A laser beam is steered by two small mirrors, each on its own motor. Design the housing that holds both motors square to each other and shuts the beam in. Datum: the exit axis, on the top face of the bed it stands on; mm.

The beam comes in from the rear at x −24, z 50, and needs an 18 hole. The first mirror turns on an upright axis at x −24. Its motor stands on a 4.76 plate whose top lies at z 84.9, held by four M4 at x −53 and 5, y ±29. The second turns on a level axis at x 0, z 50. Its motor has a 22 spigot, seats at y −34.9 and takes two M3 at x ±15; its 20 wide mirror goes in through the same bore. The beam then leaves downward. Each mirror swings 7.5° either way, and the beam's corners then need 39 along x and 51 along y at the bed's underside, z −6.35.

Four M6 come up through the bed at x −52 and 29, y ±28. A beam box stands against the rear, at y 34.9. Stray light must die inside. 160 a year.

Two motors at right angles stay square best if one solid piece holds them, so the body is milled from 6061 bar. Bolted plates would add joints that can creep.

The bar is 95.25 by 69.85 mm, and its sides serve as they are, but for the second motor's seat: front and rear lie 34.9 mm from the axis, just where the second motor and the beam box want them. An extruded side isn't flat enough to hold a motor square, so that seat must be skimmed by about 0.2 mm, square to the top and in one setting with its bore. It then lies at y −34.7, not −34.9, which only slides the second mirror 0.2 mm along its own axis. The height is 84.93 − 4.76 = 80.2 mm.

A chamber 70 by 48 mm runs right through, so it can be milled from both ends. It leaves walls of 10 to 15 mm, and solid corners for the M6 threads below. At its foot the swung beam needs 51 − 2 × 6.35 × tan 15° = 47.6 mm of the 48, which leaves only 0.2 mm a side, so the beam must meet the first mirror's axis that closely. The front wall, 10.7 mm once skimmed, is thick enough for M3 threads 8 mm deep that don't break through. The 22 mm bore seats the motor's spigot and passes its mirror.

Black anodising takes up stray light.

CAD program (CadQuery, mm):

```python
"""Scanner body."""

import cadquery as cq

PITCH = {3: 0.5, 4: 0.7, 5: 0.8, 6: 1, 8: 1.25, 10: 1.5, 12: 1.75, 14: 2, 16: 2}
BEAM_X = -24
BEAM_H = 50
SCANNER, SCANNER_X, CHAMBER = (95.25, 69.85), -11.5, (-9, 70, 48, 10)  # chamber: middle, length, width, corner
REACH = SCANNER[1] / 2
HEAD_PLATE_T = 4.76
SCANNER_H = BEAM_H + REACH - HEAD_PLATE_T
GALVO_D = 22
GALVO_SCREW = 15
INLET_D = 18
TAP_DEPTH = {3: 8, 4: 11, 5: 12, 6: 12}
SERVO_SCREWS = [(x, y) for x in (-29, 29) for y in (-29, 29)]
SCANNER_FEET = [(x, y) for x in (-52, 29) for y in (-28, 28)]


def tapped_hole(d):
    """The cutter of a tapped hole down -z; under the thread the tap drill runs three pitches on."""
    depth = TAP_DEPTH[d]
    core, end = d - PITCH[d], depth + 3 * PITCH[d]
    profile = [(0, 0), (d / 2, 0), (d / 2, -depth), (core / 2, -depth), (core / 2, -end), (0, -end - 0.3 * core)]
    return cq.Workplane("XZ").polyline(profile).close().revolve(360, (0, 0), (0, 1)).val()


chamber = (
    cq.Workplane("XY")
    .center(CHAMBER[0], 0)
    .rect(CHAMBER[1], CHAMBER[2])
    .extrude(SCANNER_H)
    .edges("|Z")
    .fillet(CHAMBER[3])
)
underside = cq.Workplane(cq.Plane((0, 0, 0), (1, 0, 0), (0, 0, -1)))

body = (
    cq.Workplane("XY")
    .center(SCANNER_X, 0)
    .rect(*SCANNER)
    .extrude(SCANNER_H)
    .cut(chamber)
)
body = (
    body.copyWorkplane(underside)
    .pushPoints(SCANNER_FEET)
    .cutEach(lambda loc: tapped_hole(6).moved(loc), True)
)
body = (
    body.copyWorkplane(cq.Workplane("XY", origin=(BEAM_X, 0, SCANNER_H)))
    .pushPoints(SERVO_SCREWS)
    .cutEach(lambda loc: tapped_hole(4).moved(loc), True)
)
galvo_face = cq.Workplane("XZ", origin=(0, -REACH, BEAM_H))
body = body.copyWorkplane(galvo_face).pushPoints([(0, 0)]).hole(GALVO_D, 15)
body = (
    body.copyWorkplane(galvo_face)
    .pushPoints([(-GALVO_SCREW, 0), (GALVO_SCREW, 0)])
    .cutEach(lambda loc: tapped_hole(3).moved(loc), True)
)
body = (
    body.copyWorkplane(cq.Workplane("ZX", origin=(BEAM_X, REACH, BEAM_H)))
    .pushPoints([(0, 0)])
    .hole(INLET_D, 15)
)

result = body
```
